A quadcopter's wall gripper tilts up to 15 degrees on a ball at the top of a sliding 2 mm carbon rod. Take the top face of the rod's plastic guide as datum: its bore is 2.1 mm and the rod's end stands 3 mm above it. The ball's centre lies 8 mm up. It turns in a 4.7 mm cup whose floor has a 3.5 mm opening, with the cup's underside 2.4 mm below the ball's centre, and the part is dropped in through the cup from above. A 1 mm steel rod across the cup then shuts it, with its underside 2.5 mm above the cup's centre, and passes the gripper's push on to the ball. A foam ring with a 4.5 mm bore surrounds the lower end. On meeting the wall the gripper pushes down with up to 70 N, and hanging it pulls with 10 N. Ten a year.

The ball must be wider than the 3.5 mm opening and everything below it narrower. I make the ball 4.5 mm and the barrel 3.2 mm, so the part drops through and hangs by its ball.

A 2 mm neck on a 4.2 mm barrel would let the cup tilt about 16 degrees before they touch, but only as long as the ball lies at the cup's centre. Under the push the cup sinks 0.25 mm until the steel rod meets the ball, and its opening would then strike the cone at about 13 degrees, 2 short of the 15 needed. So I make the barrel 3.8 mm long and the neck 1.8 mm thick, which gives about 17 degrees under the push. If the 70 N acts at 15 degrees, its side part of 18 N bends the neck over 3.2 mm: 101 MPa, plus 27 MPa of compression. That is too much for a printed neck but easy for 7075 aluminium, so the head is turned from bar.

The barrel is bored 2.05 mm and 3 mm deep for the rod, and a short cone leads up to the neck. Its end face rests on the guide and spreads a straight blow at about 15 MPa. A blow at 15 degrees passes 2.1 mm off the axis there, outside the barrel's 1.6 mm radius: the barrel's edge may dent the plastic slightly, until the carbon rod meets its bore and takes the rest in bending. That is at most 18.1 N over 8 mm, 145 N mm or 185 MPa, which pultruded carbon stands. The crown of the ball is turned in a second set-up, held by the barrel.

CAD program (build123d, mm):

```python
"""Ball head. The barrel's end lies on z = 0 and seats on the guide's top face, whose height in the craft is SADDLE_TOP."""

from build123d import *

SADDLE_TOP = 56
REBOUND_ROD_D = 2
REBOUND_ROD_L = 33
SEAT_Z = 26
ROD_SOCKET = REBOUND_ROD_D + 0.05
BALL_D = 4.5
BALL_NECK = 1.8  # with the barrel's length, it clears the cup's opening at 15 degrees when the push sinks the cup
BALL_BARREL = (3.2, 3.8)
BALL_TAPER = 1
BALL_Z = 64
UP = (Align.CENTER, Align.CENTER, Align.MIN)
CUT = Mode.SUBTRACT
BALL_SOCKET_DEPTH = SEAT_Z + REBOUND_ROD_L - SADDLE_TOP

with BuildPart() as head:
    Cylinder(BALL_BARREL[0] / 2, BALL_BARREL[1], align=UP)
    with Locations((0, 0, BALL_BARREL[1])):
        Cone(BALL_BARREL[0] / 2, BALL_NECK / 2, BALL_TAPER, align=UP)
    Cylinder(BALL_NECK / 2, BALL_Z - SADDLE_TOP, align=UP)
    with Locations((0, 0, BALL_Z - SADDLE_TOP)):
        Sphere(BALL_D / 2)
    Cylinder(ROD_SOCKET / 2, BALL_SOCKET_DEPTH, align=UP, mode=CUT)

result = head.part
```
